This panel carries the operator's controls at one end of a driverless transport vehicle and closes the opening through which its wiring is plugged in. It must come off for service.

Positions are (across, up) in mm from the panel's middle.

- The opening in the body is 536 × 170, centred. M4 threads wait at ±92 and ±275 across, ±93 up.
- A steel screen housing, 206 × 158 inside, sits behind at (−145, 2). A steel isolator recess, 70 × 70 inside, is at (212, 0). Both are fixed to the panel for good.
- A 22 mm key switch to IEC 60947-5-1 is at (135, 0).
- A battery gauge at (80, 0) needs 50 × 26, with M3 screws 30 to each side.
- A USB port at (−8, −49) needs 10 × 22, with M3 screws 16 above and below.

Hands touch its edges. Indoor use, 100 a year.

A flat plate with many windows, a hundred a year: laser cutting makes every opening in one pass and needs no tool. I use 2 mm DC01, because the two housings behind are steel and can be welded on, and it takes paint well.

The outline is 568 × 202 mm, so it laps the body's opening by 16 mm all round. That leaves room for the eight 4.5 mm screw holes beside the opening. The corners have an 8 mm radius.

The screen and isolator windows match the inside of their housings, so the housings' walls land behind solid sheet. Above the screen a strip 20 mm wide remains, with nearly 10 mm between the window and a screw hole. The key switch gets a 22.3 mm hole, and the instruments' screws get 3.4 mm holes.

The panel is too large to tumble, so its cut edges are brushed by hand to a 0.3 mm break before painting.

The model, in build123d:

```python
"""Control panel."""

from build123d import *

CLEAR = {3: 3.4, 4: 4.5, 5: 5.5, 6: 6.6, 8: 9, 10: 11}  # ISO 273 medium clearance holes
BUTTON_HOLE = 22.3  # IEC 60947-5-1 panel hole
EDGE_BREAK = 0.3  # brushed by hand onto the cut edges that a hand meets, on pieces too large to tumble
SKIN = 2
WELL_D = 66
PANEL_W = 568
PANEL_H = 202
PANEL_SCREWS = [(u, v) for u in (-275, -92, 92, 275) for v in (-93, 93)]
SCREEN_U = -145
POCKET_W = 206
POCKET_V0 = -77
POCKET_V1 = 81
GAUGE_U, GAUGE_CUT, GAUGE_SCREW_U, KEY_U = 80, (50, 26), 30, 135
PORT_AT, PORT_CUT, PORT_SCREW_V = (-8, -49), (10, 22), 16
ISOLATOR_U = 212
RECESS_W = 70
BOTH = (-1, 1)
CUT = Mode.SUBTRACT


def ears(centre, reach, along_x=False):
    return [(centre[0] + s * reach * along_x, centre[1] + s * reach * (not along_x)) for s in BOTH]


def cut_edges(faces):
    """The outline and windows of these faces of a sheet, without the lines between them and the holes that fittings fill."""
    edges = [edge for face in faces for edge in face.edges()]
    return ShapeList(edge for edge in edges if edges.count(edge) == 1 and not (edge.is_closed and edge.radius < WELL_D / 2 - SKIN))


def both_sides(plate):
    return plate.faces().sort_by(SortBy.AREA)[-2:]


def panel_outline():
    with BuildSketch() as outline:
        RectangleRounded(PANEL_W, PANEL_H, 8)
        with Locations(*PANEL_SCREWS):
            Circle(CLEAR[4] / 2, mode=CUT)
    return outline.sketch


brushed = True

with BuildPart() as panel:
    extrude(panel_outline(), SKIN)
    with BuildSketch():
        with Locations((SCREEN_U, (POCKET_V0 + POCKET_V1) / 2)):
            Rectangle(POCKET_W, POCKET_V1 - POCKET_V0)
        with Locations((ISOLATOR_U, 0)):
            Rectangle(RECESS_W, RECESS_W)
        with Locations((KEY_U, 0)):
            Circle(BUTTON_HOLE / 2)
        with Locations((GAUGE_U, 0)):
            RectangleRounded(*GAUGE_CUT, 1)
        with Locations(PORT_AT):
            RectangleRounded(*PORT_CUT, 1)
        with Locations(*ears((GAUGE_U, 0), GAUGE_SCREW_U, True), *ears(PORT_AT, PORT_SCREW_V)):
            Circle(CLEAR[3] / 2)
    extrude(amount=SKIN, mode=CUT)
    if brushed:
        chamfer(cut_edges(both_sides(panel)), EDGE_BREAK)

result = panel.part
```
